First gear of the reduction that drives a robot vacuum's wheel. It sits on the motor's shaft inside a closed, greased gearbox.

What it has to work with (mm, heights from the motor's face):
- shaft 2.3 in diameter, knurled, ending at 7
- mating gear: 50 teeth, module 0.6, 20° pressure angle, profile shift −0.25, occupying heights 2.4 to 5.8
- centre distance 18.9
- gearbox floor at 2.0
- torque 3 mN·m in normal running, 12 mN·m stalled; 4,600 rpm, both directions
- quiet enough for a living room
- two per robot, 120,000 a year

The centre distance fixes the tooth count: 2 × 18.9 / 0.6 = 63 teeth, less 50, leaves 13. So few teeth would be undercut at 20°, unless the profile is shifted by at least 0.24. A shift of +0.25 avoids that, and balances the mating gear's −0.25, so the centre distance stays standard.

The pinion is 3.8 mm wide against the gear's 3.4, so 0.2 mm of misplacement either way costs no tooth contact. Stalled, the teeth carry 12 / 3.9 = 3.1 N, which is little for acetal. Acetal also runs quietly and moulds to this size without finishing.

The bore is 2.22 mm, 0.08 under the shaft, so the knurl bites in and carries the torque without a flat or a screw. About 2.2 mm of material remains between the bore and the tooth roots to take the press fit.

The part in FreeCAD (millimetres):

```python
"""Wheel pinion. z = 0 is its end toward the motor, which stands 2.2 above the motor's face."""

import FreeCAD as App
import Part
from FreeCAD import Vector
from math import acos, cos, degrees, pi, radians, sin, tan


def polar(r, angle):
    return Vector(r * cos(radians(angle)), r * sin(radians(angle)), 0)


KNURLED = 0.08
MODULE = 0.6
PINION = 13
FACE = 3.4
MOTOR_SHAFT = 2.3


def teeth(module, count, shift, backlash=0.06):
    """Involute teeth of 20 degrees, with one tooth on +x."""
    pitch, angle = module * count / 2, radians(20)
    base, tip, root = pitch * cos(angle), pitch + module * (1 + shift), pitch - module * (1.25 - shift)
    involute = lambda a: tan(a) - a
    half = lambda r: degrees((module * (pi / 2 + 2 * shift * tan(angle)) - backlash) / (2 * pitch) + involute(angle) - involute(acos(min(base / r, 1))))
    foot = base if base > root + 0.1 else root
    middle = (foot + tip) / 2
    edges = []
    for k in range(count):
        turn = 360 * k / count
        low, high = turn - half(foot), turn + half(foot)
        if foot > root:
            edges.append(Part.LineSegment(polar(root, low), polar(foot, low)).toShape())
        edges.append(Part.Arc(polar(foot, low), polar(middle, turn - half(middle)), polar(tip, turn - half(tip))).toShape())
        edges.append(Part.Arc(*[polar(tip, turn + side * half(tip)) for side in (-1, 0, 1)]).toShape())
        edges.append(Part.Arc(polar(tip, turn + half(tip)), polar(middle, turn + half(middle)), polar(foot, high)).toShape())
        if foot > root:
            edges.append(Part.LineSegment(polar(foot, high), polar(root, high)).toShape())
        edges.append(Part.Arc(polar(root, high), polar(root, turn + 180 / count), polar(root, low + 360 / count)).toShape())
    return Part.Face(Part.Wire(edges))


def pinion(module):
    gear = teeth(module, PINION, 0.25).extrude(Vector(0, 0, FACE + 0.4))
    bore = Part.makeCylinder((MOTOR_SHAFT - KNURLED) / 2, FACE + 0.4)
    return gear.cut(bore)


result = pinion(MODULE)
Part.show(result)
```
